- Function: the overload sensor of an 80 A breaker. It carries the current, warms and pushes a trip lever.
- Datum: top edge of the load plate's upright leg, on the face that takes the strip; x toward the lever, y up, z across from the plate's middle. The leg is 8 wide and runs straight for 9.5 down.
- Lever: its face at x 6.5, y 36.9, z 5.6 to 7.2. It needs 0.9 of travel at about 1.5 N, after a cold clearance of 0.6 to 0.9.
- Trip at about 90 K of rise.
- Braid: solid end 5 wide, 3 high, welded on the leg's side at y 8.2, z -3.5. Its loose 4.5 mm strands continue upward.
- Arc runner: 1 thick, 8 wide, brazed to the strip's lever side from y -8.8 to -2.9. It then rises beside the strip to y 6.4, where it turns off toward the lever.
- In the way: a spring, z ±2.25, at y 32; a latch hub up to z 5.4 near the lever's face.
- Side walls at z ±7.4. 300,000 a year.

Travel sets the thickness. With 15e-6 per kelvin, a 0.8 mm strip bends 15e-6 x 90 x 36.9² / 0.8 = 2.3 mm at the lever. Clearance and lever take up to 1.8 mm, and the strip itself gives an estimated 0.45, so there is almost nothing to spare. The laminate's high-expansion side must face the leg; the other way round, the strip would bend away from the lever and never trip.

The foot is 13 mm wide, which takes the whole braid end. Current flows only through the 6.7 mm between leg and weld. A copper-cored grade of 0.17 ohm mm2/m would give 0.11 milliohm there if the current filled all 13 mm. But it comes from the leg's 8 mm and gathers in the weld's 5; over their mean of 6.5 mm it would be 0.22 milliohm. The strip thus makes between 0.7 and 1.4 W at 80 A; whether this trips in time needs a test.

Above the weld the strip is cut back to z -0.3, clear of the braid. It then tapers to a finger 1.4 mm wide, which passes beside the spring and over the latch hub. A bend of 12.5 degrees, 14.7 mm up, leans it toward the lever; a straight strip would stand about 5 mm farther off.

It is cut and bent in a progressive die, then stress relieved so that its setting lasts.

CAD program (build123d, mm):

```python
"""Bimetal. Seen with the lever on the left: x runs to the right, y up, z toward the viewer.

The brief's datum lies at x 22.9, y 22.3, z 0; its x runs the other way."""

from math import copysign, radians, tan
from build123d import *

SUB = Mode.SUBTRACT
BAR_T = 1.5
BRAID_Z = -3.5
WELD_W, WELD_L = 5, 3  # each end is pressed solid to this size, with a bell mouth, and resistance welded flat
BIMETAL_WELD = 30.5  # on the bimetal's back, where the electrodes pass over runner and load plate
HEM = (25.6, 12.8)
HEM_R = 1.95
BIMETAL_T, BIMETAL_LEAN, BIMETAL_FOOT, BIMETAL_KNEE, BIMETAL_TOP = 0.8, 12.5, 13.5, 37, 60  # copper-cored laminate, 0.17 ohm mm2/m
BIMETAL_X, BIMETAL_Z = HEM[0] - HEM_R - (BAR_T + BIMETAL_T) / 2, (BRAID_Z - WELD_W / 2, 7)
BIMETAL = [(BIMETAL_X, BIMETAL_FOOT), (BIMETAL_X, BIMETAL_KNEE, 2.5),
           (BIMETAL_X - (BIMETAL_TOP - BIMETAL_KNEE) * tan(radians(BIMETAL_LEAN)), BIMETAL_TOP)]
BIMETAL_LAND = BIMETAL_WELD + WELD_L / 2 - 0.2  # ends under the braid's solid end, so that no loose strand lies on the cut edge
FINGER = [(BIMETAL_LAND, BIMETAL_Z[0] - 1), (BIMETAL_LAND, -0.3, 2), (42.5, -0.3, 3), (57, 5.6, 3),
          (BIMETAL_TOP + 2, 5.6)]  # y and z of the edge that passes braid, spring and latch


def rounded(points):
    """A face through the points; a third number rounds that corner."""
    face = Face(Wire.make_polygon([p[:2] for p in points]))
    for x, y, radius in (p for p in points if len(p) == 3):
        face = face.fillet_2d(radius, [face.vertices().sort_by_distance((x, y))[0]])
    return face if face.normal_at().Z > 0 else -face


def level(z):
    return Plane.XY.offset(z)


def band(path, thickness, past=0):
    """The edge view of a bent strip, from its middle line (x, y, and the radius of each bend)."""
    points = [Vector(p[:2]) for p in path]
    ways = [(b - a).normalized() for a, b in zip(points, points[1:])]
    points[0], points[-1] = points[0] - ways[0] * past, points[-1] + ways[-1] * past
    sides = []
    for half in (thickness / 2, -thickness / 2):
        sides.append([])
        for point, (_, _, *radius), a, b in zip(points, path, ways[:1] + ways, ways + ways[-1:]):
            corner = point + Vector(0, 0, half / (1 + a.dot(b))).cross(a + b)
            sides[-1].append((corner.X, corner.Y, *[r - copysign(1, a.cross(b).Z) * half for r in radius]))
    return rounded(sides[0] + sides[1][::-1])


with BuildPart() as bimetal:
    with BuildSketch(level(BIMETAL_Z[0])):
        add(band(BIMETAL, BIMETAL_T))
    extrude(amount=BIMETAL_Z[1] - BIMETAL_Z[0])
    with BuildSketch(Plane.YZ):
        add(rounded([*FINGER, (FINGER[-1][0], FINGER[0][1])]))
    extrude(amount=30, mode=SUB)

result = bimetal.part
```
